This part carries a folding laptop stand on the desk. Measure from the middle of its rear edge. Two lugs stand on it, each 15 mm thick and 80 mm long, starting at the rear edge with their centres 39.7 mm either side of the middle. A rack 23 mm thick stands on the centre line, from 18 to 215 mm forward. With 6 kg on the stand, the lugs are pulled forward with 180 N each, 20 mm above the base, and the rack is pushed rearward with about 360 N.

The centre of a 4 kg laptop can lie 319 mm forward, and the stand must not tip. Stay within 450 by 450 mm and keep it light. It lives indoors and is wiped with a damp cloth. We need 3,000 a year, without paying for moulds.

The load sits far forward, but board is needed only under the lugs, under the rack and out to the feet. That gives a Y, 368 by 350 mm, routed from 12 mm MDF and painted black. The front feet go near the leg tips, about 331 mm forward, ahead of the laptop's centre.

The stem is 94.4 mm wide, flush with the lugs' outer faces. The crotch between the legs stops 217 mm forward, so the rack's foot is fully supported. The legs are 52 mm wide at their tips and widen toward the root. With 6 kg on the stand, and its own weight, about 33 N at each front foot on a 150 mm lever gives 5 N·m, or 4 MPa in a 52 by 12 section. That is about a fifth of MDF's bending strength.

Lugs and rack are glued, and six 4 mm screws from below back up the glue. Their heads are countersunk into the underside, so all drilling is done from one face. The top edges are eased by 1 mm.

CAD program (FreeCAD, mm):

```python
"""Base."""

import FreeCAD as App
import Part
from FreeCAD import Vector
from math import cos, radians, sin, tan


def polar(length, angle):
    return Vector(length * cos(radians(angle)), length * sin(radians(angle)), 0)


EASE = 1  # radius on the boards' edges
WASHER_T = 1
END_PLAY = 0.7  # on each side of the arms: room for the sheets' tolerance, glue lines and paint
CLEARANCE = 4.5
COUNTERSINK = 9
TILT_RACK_T = 25
ARM_T = 18
LUG_T = 15
ARM_X = TILT_RACK_T / 2 + ARM_T / 2
ARM_FACE = ARM_X + ARM_T / 2
LUG_FACE = ARM_FACE + WASHER_T + END_PLAY
LUG_X = LUG_FACE + LUG_T / 2
BASE_T, BASE_W, BASE_D, TIP_R = 12, 368, 350, 26
STEM_X = LUG_X + LUG_T / 2
TIP = Vector(BASE_W / 2 - TIP_R, TIP_R - BASE_D, 0)
NECK_Y, NECK_R, SHOULDER_Y, SHOULDER_R, CROTCH_R = -146, 45, -192, 100, 106
LEG_OUTER, LEG_INNER = 28, 33  # a leg's edges, in degrees from straight ahead
LUG_SCREWS, RACK_SCREWS = (-22, -56), (-105, -190)
BASE_SCREWS = [(s * LUG_X, y) for s in (-1, 1) for y in LUG_SCREWS] + [(0, y) for y in RACK_SCREWS]


def upright_edges(shape):
    return [e for e in shape.Edges if abs(e.CenterOfMass.z - BASE_T / 2) < 0.1]


def base_blank():
    outer, inner = TIP + polar(TIP_R, LEG_OUTER), TIP + polar(TIP_R, 180 + LEG_INNER)
    shoulder = outer + polar((SHOULDER_Y - outer.y) / cos(radians(LEG_OUTER)), 90 + LEG_OUTER)
    crotch = Vector(0, inner.y + inner.x / tan(radians(LEG_INNER)), 0)
    sides = Part.makePolygon([
        inner,
        crotch,
        Vector(0, 0, 0),
        Vector(STEM_X, 0, 0),
        Vector(STEM_X, NECK_Y, 0),
        shoulder,
        outer,
    ])
    tip = Part.Arc(outer, TIP + polar(TIP_R, LEG_OUTER - 90), inner).toShape()
    half = Part.Face(Part.Wire(sides.Edges + [tip])).extrude(Vector(0, 0, BASE_T))
    blank = half.fuse(half.mirror(Vector(0, 0, 0), Vector(1, 0, 0))).removeSplitter()
    for y, radius in ((NECK_Y, NECK_R), (SHOULDER_Y, SHOULDER_R)):
        corners = [e for e in upright_edges(blank) if abs(e.CenterOfMass.y - y) < 0.1]
        blank = blank.makeFillet(radius, corners)
    return blank.makeFillet(CROTCH_R, [e for e in upright_edges(blank) if abs(e.CenterOfMass.x) < 0.1])


base = base_blank()
base = base.makeFillet(EASE, [e for e in base.Edges if e.CenterOfMass.z > BASE_T - 0.1])

for x, y in BASE_SCREWS:
    underneath = Vector(x, y, 0)
    base = base.cut(Part.makeCylinder(CLEARANCE / 2, BASE_T, underneath))
    base = base.cut(Part.makeCone(COUNTERSINK / 2, 0, COUNTERSINK / 2, underneath))  # 90 degrees

result = base
Part.show(result)
```
